We need a cover for the service opening in the back of a robot hand's palm. Behind it sit the controller board and its plugs, and it comes off whenever a lead is changed.

The opening is 45.4 mm wide and 49.8 mm high, with 3.2 mm corners. From its centre, M2 threaded inserts sit at (-19, -21), (19, -21) and (0, 21) mm, their faces about 2 mm below the palm's outer skin, on bosses 6 mm across that run out to the opening's edge, the lower two straight down and the third straight up. The skin is curved: it falls 1 to 1.5 mm from the middle to the side edges and 0.8 mm to the upper edge, and the cover must continue it without a step. The tallest plug ends just under 4 mm below the skin.

It is handled and laid on benches, indoors and dry. 100 a year.

The outside has to continue a surface curved both ways, and only a hundred a year are needed. I sinter it in PA12, where the curve costs nothing and no mould is needed.

The plate is 45 x 49.4 mm, which leaves 0.2 mm all round in the opening, enough for two sintered edges. The wall is 2 mm and follows the skin, so the tallest plug keeps nearly 2 mm of air.

The inserts' faces set the depth at the three screws. There the cover gets small pads that rest on the bosses, with relief 0.3 mm wider than each boss so that it seats on the faces and not on their sides. At the two lower screws that alone would stop 0.2 mm short of the cover's side edges and leave a fin there, up to 0.9 mm high and too thin to sinter. So the relief runs out through the side edge there, from the lower edge to 2 mm above the screw's centre, and leaves the edge about 1.2 mm thick or more. Counterbores of 4.4 mm leave 1.2 mm under the low M2 heads, which then lie within about 0.3 mm of the skin. The holes are 2.4 mm, so the three screws needn't line up perfectly.

The part in build123d (millimetres):

```python
"""Back cover. Board and plugs are reached through it.

x runs across the palm, y out through its back and z up from its base; the opening's centre is at x = 0, z = 54.3.
"""

import functools
import math
from build123d import *

ADD, CUT, KEEP = Mode.ADD, Mode.SUBTRACT, Mode.INTERSECT
SEAT_D = 4.4
PALM_ROWS = [(0, 34.8, -20, 11, -22, -26.2, -37, -29, 20, 11),
             (16, 34.8, -20.6, 10.5, -22.8, -27.6, -37, -33, 34, 12.3),
             (30, 35.1, -20.4, 10, -21.8, -26.6, -37, -34.8, 42, 12.5),
             (42, 36, -20, 9, -20.4, -24.6, -37, -35, 46, 12.5),
             (52, 37.1, -19.8, 8, -19, -22, -36.7, -33, 44, 12.5),
             (61, 38, -19.6, 7, -18, -19.8, -35.9, -24.6, 30, 12.4),
             (70, 38.6, -19.5, 6.5, -17.6, -18.3, -34.8, -15.4, 5, 12.2),
             (82, 39.1, -19.2, 6, -17.4, -17.6, -34.4, -13.7, 0, 11.4),
             (96, 39.5, -18.4, 5.5, -16.8, -16.8, -34, -12.7, 0, 9.8),
             (112, 39.5, -18, 5.5, -16.4, -16.4, -34, -12.4, 0, 8.6)]
PALM_LEFT = -39.5
LOBE_R = 5
SIDE_WALL = 2
FRONT_WALL = 2.8
COVER_HALF, COVER_FROM, COVER_TO, COVER_BED, COVER_GRIP = 22.5, 29.6, 79, 9.8, 1.2  # hatch over the board
COVER_SCREWS = [(-19, 33.3), (19, 33.3), (0, 75.3)]
BOARD_Z = 54.4


def polar(centre, r, angle):
    return (centre[0] + r * math.cos(math.radians(angle)), centre[1] + r * math.sin(math.radians(angle)))


def outline(*corners):
    """A closed sketch through corners (a, b), or (a, b, radius) where they are rounded."""
    face = Face(Wire.make_polygon([c[:2] for c in corners]))
    for c in corners:
        if len(c) > 2:
            face = face.fillet_2d(c[2], [face.vertices().sort_by_distance((*c[:2], 0))[0]])
    return face


def disc(centre, r):
    return Pos(*centre) * Face(Wire.make_circle(r))


def rect(a0, a1, b0, b1, r=0):
    return outline(*[(a, b, r) if r else (a, b) for a, b in ((a0, b0), (a1, b0), (a1, b1), (a0, b1))])


def lever(p, rp, q, rq):
    """Two eyes and the tangents between them."""
    angle = math.degrees(math.atan2(q[1] - p[1], q[0] - p[0]))
    turn = math.degrees(math.acos((rp - rq) / math.dist(p, q)))
    a, b, c, d = polar(p, rp, angle + turn), polar(p, rp, angle - turn), polar(q, rq, angle - turn), polar(q, rq, angle + turn)
    return Face(Wire([Edge.make_three_point_arc(a, polar(p, -rp, angle), b), Edge.make_line(b, c),
                      Edge.make_three_point_arc(c, polar(q, rq, angle), d), Edge.make_line(d, a)]))


def prisms(sketch, plane, spans, mode):
    """Extrudes a sketch, or a list of them, over each span along the plane's normal."""
    for_all = sketch if isinstance(sketch, list) else [sketch]
    return extrude([plane.offset(a) * s for s in for_all for a, _ in spans], spans[0][1] - spans[0][0], dir=plane.z_dir, mode=mode)


def along_y(sketch, y0, y1, mode=ADD, at=Location()):
    """Extrudes an (x, z) sketch."""
    return prisms(sketch, Plane(at * Plane.XZ.location), [(-y1, -y0)], mode)


def even(rows, count):
    """Rows at even steps, on curves that pass through the given ones and never overshoot them."""
    steps = [math.hypot(b[0] - a[0], max(abs(v - u) for u, v in zip(a[1:4], b[1:4]))) for a, b in zip(rows, rows[1:])]
    rates = [[(v - u) / h for u, v in zip(a, b)] for a, b, h in zip(rows, rows[1:], steps)]
    slopes = [rates[0], *([2 * p * q / (p + q) if p * q > 0 else 0 for p, q in zip(a, b)] for a, b in zip(rates, rates[1:])), rates[-1]]
    out = []
    for i in range(count):
        s, k = i * sum(steps) / (count - 1), 0
        while k < len(steps) - 1 and s > steps[k]:
            s, k = s - steps[k], k + 1
        t, h = s / steps[k], steps[k]
        out.append([(1 + 2 * t) * (1 - t) ** 2 * a + t * (1 - t) ** 2 * h * p + t * t * (3 - 2 * t) * b + t * t * (t - 1) * h * q
                    for a, b, p, q in zip(rows[k], rows[k + 1], slopes[k], slopes[k + 1])])
    return out


def palm_section(z, right, front, corner, mid, thenar, lobe_x, lobe_y, slope, back, inset=0.0):
    """The palm's outline at one height; inset 1 is the inside of its walls."""
    side, face = SIDE_WALL * inset, FRONT_WALL * inset
    right, left, back, corner, front = right - side, PALM_LEFT + side, back - side, corner - side, front + face
    lobe, r, knee, edge = (lobe_x, lobe_y + face - side), LOBE_R - side, (right - corner, front + corner), 1.5 - side / 4
    at = lambda p: Vector(*p, z)
    nose, tail = polar(lobe, r, slope - 90), polar(lobe, r, 180)
    third = (-9 - tail[1]) / 3
    shoulder = 5.4 - 0.75 * side
    return Wire([
        Edge.make_line(at((right, edge)), at((right, knee[1]))),
        Edge.make_three_point_arc(*(at(polar(knee, corner, a)) for a in (0, -45, -90))),
        Edge.make_spline([at((knee[0], front)), at((8, mid + face)), at((-12, thenar + face)), at(nose)],
                         [Vector(8 - knee[0], 0), Vector(*polar((0, 0), -22, slope))], parameters=[0, 1, 2, 3], scale=False),
        Edge.make_three_point_arc(at(nose), at(polar(lobe, r, slope / 2 - 135)), at(tail)),
        Edge.make_bezier(at(tail), at((tail[0], tail[1] + third)), at((left, -9 - third)), at((left, -9))),
        Edge.make_line(at((left, -9)), at((left, edge))),
        Edge.make_bezier(*map(at, [(left, edge), (left, shoulder), (left + 6, back), (-16, back), (0, back)])),
        Edge.make_bezier(*map(at, [(0, back), (16, back), (right - 6, back), (right, shoulder), (right, edge)]))])


@functools.cache
def palm_body(inset=0.0):
    return Solid.make_loft([palm_section(*r, inset) for r in even(PALM_ROWS, 24)])


def hatch(gap=0.0):
    return rect(-COVER_HALF - gap, COVER_HALF + gap, COVER_FROM - gap, COVER_TO + gap, 3 + gap)


def hatch_lugs(r):
    return [lever((x, z), r, (x, z + math.copysign(4.5, z - BOARD_Z)), r) for x, z in COVER_SCREWS]


with BuildPart() as cover:
    along_y(hatch(), 5, 16)
    add(palm_body(), mode=KEEP)
    add(palm_body(1), mode=CUT)
    along_y([disc(p, 3) for p in COVER_SCREWS], COVER_BED - 1, COVER_BED + 1)
    along_y(hatch_lugs(3.3), 5, COVER_BED, CUT)
    along_y([rect(*sorted((x, x + math.copysign(4, x))), COVER_FROM - 1, z + 2) for x, z in COVER_SCREWS[:2]], 5, COVER_BED, CUT)  # out through the side edges, where a thin fin would stand
    along_y([disc(p, 1.2) for p in COVER_SCREWS], 5, 16, CUT)
    along_y([disc(p, SEAT_D / 2) for p in COVER_SCREWS], COVER_BED + COVER_GRIP, 16, CUT)

result = cover.part
```
